Please design one boss that serves every plain pin seat in a grapple: ten per machine, 400 a year. It sits in a 25 mm plate of S355 and holds a 65 mm hardened pin that doesn't turn in it.

Measured from the plate's face toward the fork, where the boss must end flush because a jaw or cylinder eye runs beside it:

- The plate's hole is 95.2 mm, right through.
- Away from the fork there is room up to 45 mm from that face.

The worst seat takes half of what a cylinder bears when its jaw is prised open, 215 kN at 380 bar on the 120 mm piston, square to the pin, and reverses in direction as the jaw opens. Pins must line up across two to four plates that have been welded together.

The plate alone would press on the pin with 215,000 / (65 × 25) = 132 MPa, and a reversing load would hammer the seat wide. A boss 42 mm long brings that down to 79 MPa and stays within the 45 mm.

It is S355, so it welds to the plate without fuss. It is turned from tube, 95 mm outside, and its finished bore is 65 mm, which leaves a 15 mm wall. Welding pulls the seats out of line, so the pieces go in with stock in the bore and are bored in line afterwards. The model shows the finished boss: turn the bore to 60 mm before welding, and cut its chamfers after boring.

On the flush side the outer edge has a 4 mm bevel. The weld fills it and can be faced off level, so nothing stands into the fork. On the other side the boss stands 17 mm out of the plate, with room for a fillet weld. The other edges have 1 mm chamfers, which lead the pin in.

The model, in build123d:

```python
"""Pin boss, as finished after welding and boring."""

from math import cos, radians, sin
from build123d import *

def polar(radius, angle, centre=(0, 0)):
    return Vector(centre) + Vector(radius * cos(radians(angle)), radius * sin(radians(angle)))


WELD_BEVEL = 4
EDGE = 1  # lead-in chamfer
CLEAR = {8: 9, 10: 11, 12: 13.5, 16: 17.5, 20: 22, 24: 26}
PIN_D = 65
BOSS_D = 95
BOSS_L = 42
LOCK_INSET = 16
LOCK_BOLT = 12


def along(origin, z_dir, x_dir):
    return Plane(origin, x_dir=x_dir, z_dir=z_dir).location


def radial(radius, angle, z):
    """A place on a round piece, its z pointing outward."""
    return along(polar(radius, angle) + Vector(0, 0, z), polar(1, angle), (0, 0, 1))


def section(points):
    """Half the section of a round piece, from its (diameter, z) corners."""
    with BuildSketch(Plane.XZ) as half:
        with BuildLine():
            Polyline(*[(d / 2, z) for d, z in points], close=True)
        make_face()
    return half.sketch


def sleeve(bore, outer, length, edge=EDGE, foot=None):
    """Section of a sleeve with all four edges chamfered; the outer one at its foot may be a weld bevel."""
    foot = foot or edge
    return section([(bore, edge), (bore + 2 * edge, 0), (outer - 2 * foot, 0), (outer, foot), (outer, length - edge),
                    (outer - 2 * edge, length), (bore + 2 * edge, length), (bore, length - edge)])


length = BOSS_L
locks = False

with BuildPart() as piece:
    revolve(sleeve(PIN_D, BOSS_D, length, foot=WELD_BEVEL), Axis.Z)
    if locks:
        with Locations(radial(0, 0, length - LOCK_INSET)):
            Hole(CLEAR[LOCK_BOLT] / 2)

result = piece.part
```
